Behind its clear visor a robot's head holds a display. This part supports the visor's left edge and ties it to the helmet. Datum: robot centre, left +x, front −y, heights from the floor.

Interfaces:
- Visor and helmet are both 3 mm thick and share one skin. The visor ends at x 83, the helmet begins at 83.6 and ends at 89.85.
- Near that edge the skin runs from the chin, about y −94 and height 1,365, forward to y −149 at 1,466, and up to the crown at y 30 and 1,580. In front it falls away toward the ear at almost 50 degrees.
- The visor must come off for service; the helmet side is permanent.
- A removable ear panel reaches in at the helmet's end.

Load: half of a 40 N push on the visor. Hidden under the helmet, but seen through the clear visor: white, like the helmet. Quantity: 120 a year.

What is needed is a narrow curved ledge that fits a doubly curved skin from chin to crown. PA12, printed from powder, gives this shape without a tool and without bending a strip along two curves at once.

It lies 3.15 mm under the skin, so that visor and helmet end up flush on 0.15 mm of adhesive, and is 3 mm thick. It runs from x 77 to 87.5. That puts 6 mm under the visor and almost 4 mm under the helmet, and keeps it back from the helmet's end, where the ear panel enters. At chin and crown it runs on past the visor's ends, to stiffen the corners of the opening.

The skin slopes steeply here, so cutting the ledge off square to x would leave two feather edges, which do not print soundly. Both long edges therefore end in a 1 mm land.

The helmet side is bonded for good. The visor sits on a bead of silicone, which can be cut and peeled. The 6 mm under the visor show through it, so the PA12 is left in its own white.

The model, in CadQuery:

```python
"""Visor ledge left."""

import math
import cadquery as cq

WALL = 3
BOND = 0.15
INNER = WALL + BOND  # depth under the skin of what is bonded inside a shell
LAND = 1  # a sintered piece ends in a land where its faces would run out to a feather edge
HEAD = [(-176, 1467), (-159, 1529), (-114, 1574), (-52, 1593), (12, 1599), (76, 1597), (134, 1578), (159, 1523), (147, 1461),
        (111, 1409), (58, 1373), (1, 1344), (-62, 1334), (-121, 1356), (-164, 1403)]
EAR = [(-137, 1466), (-126, 1514), (-94, 1550), (-47, 1565), (1, 1570), (50, 1573), (98, 1562), (123, 1522), (110, 1476),
       (80, 1437), (42, 1406), (0, 1382), (-48, 1370), (-94, 1383), (-127, 1419)]
HEAD_HALF = 90
EAR_RIM = 3
VISOR_HALF = 83
VISOR_LEDGE = 6
LEDGE_OUTER = 87.5
VISOR_CHIN = [(-88, 1322), (-94, 1362), (-122, 1402)]  # arcs that end the visor, seen from the side
VISOR_CROWN = [(-16, 1556), (30, 1579), (52, 1612)]


def around(outline, turn, grown=0):
    """The point (y, z) of a smooth closed outline through an odd number of points, grown outward."""
    if grown:
        (y, z), (y0, z0), (y1, z1) = (around(outline, turn + d) for d in (0, -1, 1))
        step = math.hypot(y1 - y0, z1 - z0)
        return y - grown * (z1 - z0) / step, z + grown * (y1 - y0) / step
    count = len(outline)
    weights = [(1 + 2 * sum(math.cos(m * (math.radians(turn) - k * math.tau / count)) for m in range(1, count // 2 + 1))) / count for k in range(count)]
    return tuple(sum(w * p[c] for w, p in zip(weights, outline)) for c in (0, 1))


def head_point(turn, x):
    """The helmet is crowned from ear to ear."""
    share = 0.7 * (x / HEAD_HALF) ** 2 + 0.3 * (x / HEAD_HALF) ** 8
    return cq.Vector(x, *(a + (b - a) * share for a, b in zip(around(HEAD, turn + 230), around(EAR, turn + 230, EAR_RIM))))


def under(point, turn, station, depth):
    """The point of a section that lies so deep under the skin."""
    spot = point(turn, station)
    along = (point(turn + 1, station) - point(turn - 1, station)).normalized()
    normal = along.cross(point(turn, station + 0.5) - point(turn, station - 0.5)).normalized()
    inward = point(turn + 180, station) - spot
    inward = (inward - along * inward.dot(along)).normalized()
    return spot + inward * (depth / abs(inward.dot(normal)))


def ring_of(points):
    """A smooth closed wire through points."""
    return cq.Wire.assembleEdges([cq.Edge.makeSpline(points, periodic=True, parameters=list(range(len(points) + 1)))])


def head_section(x, depth):
    """The helmet's section at an x, so deep under its skin."""
    return ring_of([under(head_point, 12 * k, x, depth) for k in range(30)])


def head(depth, steps=18):
    """A smooth solid through even sections of the helmet, so deep under its skin."""
    half = HEAD_HALF + depth / 4
    return cq.Workplane(obj=cq.Solid.makeLoft([head_section(-half + 2 * half * k / steps, depth) for k in range(steps + 1)]))


def visor_zone(grown, x0, x1):
    """Where the helmet's band is visor."""
    chin, crown = ([(y + grown, z) for y, z in arc] for arc in (VISOR_CHIN, VISOR_CROWN))
    return (
        cq.Workplane("YZ", origin=(x0, 0, 0))
        .moveTo(*chin[0])
        .threePointArc(chin[1], chin[2])
        .lineTo(-90, 1500)
        .lineTo(*crown[0])
        .threePointArc(crown[1], crown[2])
        .lineTo(-200, 1612)
        .lineTo(-200, 1322)
        .close()
        .extrude(x1 - x0)
    )


def head_prism(x, depth):
    """The helmet's section at an x, so deep under its skin, drawn out to both sides."""
    section = cq.Face.makeFromWires(head_section(x, depth).translate(cq.Vector(-HEAD_HALF, 0, 0)))
    return cq.Workplane(obj=cq.Solid.extrudeLinear(section, cq.Vector(2 * HEAD_HALF, 0, 0)))


def make_visor_ledge_left():
    """Bonded under the edge of the helmet's opening; the visor lies on it. Both long edges have a land"""
    inner = VISOR_HALF - VISOR_LEDGE
    return (
        head(INNER)
        .cut(head(INNER + WALL))
        .intersect(visor_zone(2 * VISOR_LEDGE, inner, LEDGE_OUTER))
        .intersect(head_prism(inner + LAND, INNER))
        .cut(head_prism(LEDGE_OUTER - LAND, INNER + WALL))
    )


result = make_visor_ledge_left()
```
